Half of a swinging gear case for a robot vacuum's left wheel, this part holds motor and gears on the side toward the robot's centre, keeps grease in and dust out, and is needed 50,000 times a year. Measured from the axle in the joint plane (x forward, y up, z inward), it supports a 4 x 8 x 4 mm bush at z 10.1 (for the axle, whose 29.9 mm gear lies in the outer half and has a hub that ends at z 9.85), a fixed 3 mm gear pin at (-14.5, 12.6) ending at z 12 with a 19.2 mm gear whose hub ends at z 3, and a 24.4 mm motor along x with a 24.6 mm square, 0.91 mm plate on its face at x -26; it swings in 6.2 mm bearings at (-45, -11), z 15.3 to 19, and a spring pulls forward with 4.3 N at (-45, 33). The outer half has 2.4 mm screw holes at (9.5, 18), (17.6, -10.2) and (-33, 17.6) and a rebate 1.3 mm deep that leaves 1 mm of its wall; the tyre brings 5.6 N and 0.3 N m, and away from the bearings there is room to z 15.5.

Everything the case locates can be moulded into one wall, so it is an ABS moulding, 2 mm thick, that follows the two gears and the motor.

- The bush is pressed into a 7.96 mm seat in a boss, closed behind so that no grease escapes.
- The gear pin's hole is 2.96 mm at its deep end and grips the pin. A wider lead guides it there. The boss stops at z 3.2, 0.2 mm short of the gear's hub.
- A 1.6 mm wall with a 24.5 mm seat cradles the motor. Two ribs stand 0.15 mm ahead of its plate and trap it, so the motor needs no screws through the case.
- A 6 mm trunnion, cored to avoid a sink mark, reaches z 19.
- The spring's lug is 1.4 mm thick and has a 2.4 mm hole.
- Along the joint a lip 0.9 mm thick and 1.2 mm high enters the rebate and makes a bent path for dust.
- Three ears, 8.5 mm deep, take 2.2 mm tapping screws.

CAD program (CadQuery, mm):

```python
"""Inner case left."""

from math import atan2, degrees, radians, sqrt, tan
import cadquery as cq

WALL = 2
DRAFT = 1
RIB_DRAFT = 0.6
ROUND = WALL / 2  # inside corners between walls
SMALL_PILOT = 1.75
GEAR_PIN_SEAT = 2.96
PIVOT_BACK = 45
PIVOT_DOWN = 11
MODULE = 0.6
WORM_WHEEL_TEETH = 30
FINAL_MODULE = 0.8
PINION_TEETH = 12
FINAL_TEETH = 36
WORM_D = 7.2
COMPOUND_UP = (WORM_D + MODULE * WORM_WHEEL_TEETH) / 2
COMPOUND_BACK = sqrt((FINAL_MODULE * (PINION_TEETH + FINAL_TEETH) / 2) ** 2 - COMPOUND_UP**2)
MOTOR_BACK = 26
PLATE_T = 0.91
CASE_HALF, CASE_TAIL, CASE_GEAR_R, CASE_COMPOUND_R, CASE_MOTOR_HALF = 14.6, 50, 17.8, 12.4, 15
MOTOR_SEAT_D = 24.5
CASE_EARS = [(9.5, 18), (17.6, -10.2), (-33, 17.6)]
TRUNNION_D, TRUNNION_END = 6, 19
LUG_UP, LUG_HALF = 33, 4
BUSH_Z = 10.1


def block(x0, x1, y0, y1, z0, z1, r=0, draft=DRAFT):
    """A rectangle at z0, drawn in by the draft on its way to z1."""
    sketch = cq.Sketch().rect(x1 - x0, y1 - y0)
    if r:
        sketch = sketch.vertices().fillet(r).reset()
    body = cq.Workplane("XY").placeSketch(sketch).extrude(abs(z1 - z0), taper=draft)
    if z1 < z0:
        body = body.rotate((0, 0, 0), (1, 0, 0), 180)
    return body.translate(((x0 + x1) / 2, (y0 + y1) / 2, z0))


def post(at, d, z0, z1, draft=RIB_DRAFT):
    """A boss or a core pin: d across at z0, drafted toward z1."""
    high = abs(z1 - z0)
    tip = d / 2 - high * tan(radians(draft))
    base = cq.Vector(*at, z0)
    way = cq.Vector(0, 0, 1 if z1 > z0 else -1)
    if draft:
        solid = cq.Solid.makeCone(d / 2, tip, high, base, way)
    else:
        solid = cq.Solid.makeCylinder(d / 2, high, base, way)
    return cq.Workplane(obj=solid)


def bore(at, d, z0, z1, lead=0.3, draft=0):
    """A hole with a lead-in chamfer at its mouth, z0."""
    way = 1 if z1 > z0 else -1
    tip = d / 2 - abs(z1 - z0) * tan(radians(draft))
    return (
        cq.Workplane("XZ")
        .polyline([(0, z0), (d / 2 + lead, z0), (d / 2, z0 + way * lead), (tip, z1), (0, z1)])
        .close()
        .revolve(360, (0, 0, 0), (0, 1, 0))
        .translate((*at, 0))
    )


def pilot(at, d, z0, z1):
    """The drafted hole for a tapping screw, d across half way down."""
    return bore(at, d + abs(z1 - z0) * tan(radians(RIB_DRAFT)), z0, z1, draft=RIB_DRAFT)


def along_x(d, x0, x1):
    """A cylinder on the X axis, drawn from x0 to x1."""
    return cq.Workplane("YZ", origin=(x0, 0, 0)).circle(d / 2).extrude(x1 - x0)


COMPOUND_AT = (-COMPOUND_BACK, COMPOUND_UP)


def case_form(inset, z0, z1, draft=DRAFT, edge=0):
    """The rooms of the two gears and the motor, with the edge at z1 rounded."""
    rooms = [
        post((0, 0), 2 * (CASE_GEAR_R - inset), z0, z1, draft),
        post(COMPOUND_AT, 2 * (CASE_COMPOUND_R - inset), z0, z1, draft),
        block(inset - CASE_TAIL, -4, inset - CASE_MOTOR_HALF, CASE_MOTOR_HALF - inset, z0, z1, 3.5 - inset, draft),
    ]
    if edge:
        rooms = [room.faces(">Z").edges().fillet(edge) for room in rooms]
    return rooms[0].union(rooms[1]).union(rooms[2])


def ear(at, z1):
    """A screw ear, drawn out toward the wall that it stands on."""
    x, y = at
    toward = -90 if x < -CASE_GEAR_R else degrees(atan2(-y, -x))
    return block(-2.7, 4, -2.7, 2.7, 0, z1, 2.4).rotate((0, 0, 0), (0, 0, 1), toward).translate((x, y, 0))


def case_half(ear_high, pin_boss_z):
    """What both halves share, drawn as the half at +Z."""
    inner = CASE_HALF - WALL
    plate = -MOTOR_BACK
    case = case_form(0, 0, CASE_HALF, edge=ROUND + WALL)
    for at in CASE_EARS:
        case = case.union(ear(at, ear_high))
    case = case.union(
        block(-PIVOT_BACK - LUG_HALF, -PIVOT_BACK + LUG_HALF, CASE_MOTOR_HALF - 1, LUG_UP + 3, 0, 1.4, 1.5, 0)
    )  # the spring's lug
    case = case.cut(case_form(WALL, 0, inner, edge=ROUND))

    # the motor's cradle and the ribs that trap its plate
    case = case.union(block(plate - 1.6, plate, -CASE_MOTOR_HALF + 1, CASE_MOTOR_HALF - 1, inner + 0.5, 0, draft=0.5))
    for side in (1, -1):
        y = side * (CASE_MOTOR_HALF - 3.4)
        case = case.union(
            block(plate + PLATE_T + 0.15, plate + PLATE_T + 1.55, y - 2.4, y + 2.4, inner + 0.5, 5, draft=0.5)
        )
    case = case.cut(along_x(MOTOR_SEAT_D, -CASE_TAIL - 1, plate + 0.1))

    # the bush's boss, with a low collar at its root
    case = case.union(post((0, 0), 11.6, CASE_HALF + 0.7, BUSH_Z))
    case = case.union(post((0, 0), 12.554, inner + 0.5, inner - 0.3, 0))
    # the bush's seat and its lead-in
    case = case.cut(post((0, 0), 7.96, BUSH_Z, BUSH_Z + 4, 0))
    case = case.cut(post((0, 0), 8.5, BUSH_Z, BUSH_Z + 1.3, 12))

    case = case.union(post(COMPOUND_AT, 6.4, inner + 0.5, pin_boss_z))
    trunnion = post((-PIVOT_BACK, -PIVOT_DOWN), TRUNNION_D, CASE_HALF - 1.5, TRUNNION_END, 0.5)
    case = case.union(trunnion.faces(">Z").edges().chamfer(0.3))
    case = case.cut(post((-PIVOT_BACK, -PIVOT_DOWN), 2.8, TRUNNION_END + 0.1, CASE_HALF))
    return case.cut(post((-PIVOT_BACK, LUG_UP), 2.4, -1, 2, 0))


def make_inner_case_left():
    lip = (
        case_form(1.1, 0, -1.2, 0)
        .cut(case_form(WALL, 0.5, -2, 0))
        .cut(along_x(MOTOR_SEAT_D, -CASE_TAIL - 1, -CASE_TAIL + 3))
    )
    case = case_half(8.5, 3.2).union(lip)
    # grips the pin beyond a drafted lead
    case = case.cut(bore(COMPOUND_AT, GEAR_PIN_SEAT, 3.2, 12)).cut(post(COMPOUND_AT, 3.07, 3.2, 8.5))
    for at in CASE_EARS:
        case = case.cut(pilot(at, SMALL_PILOT, 0, 9))
    return case


result = make_inner_case_left()
```
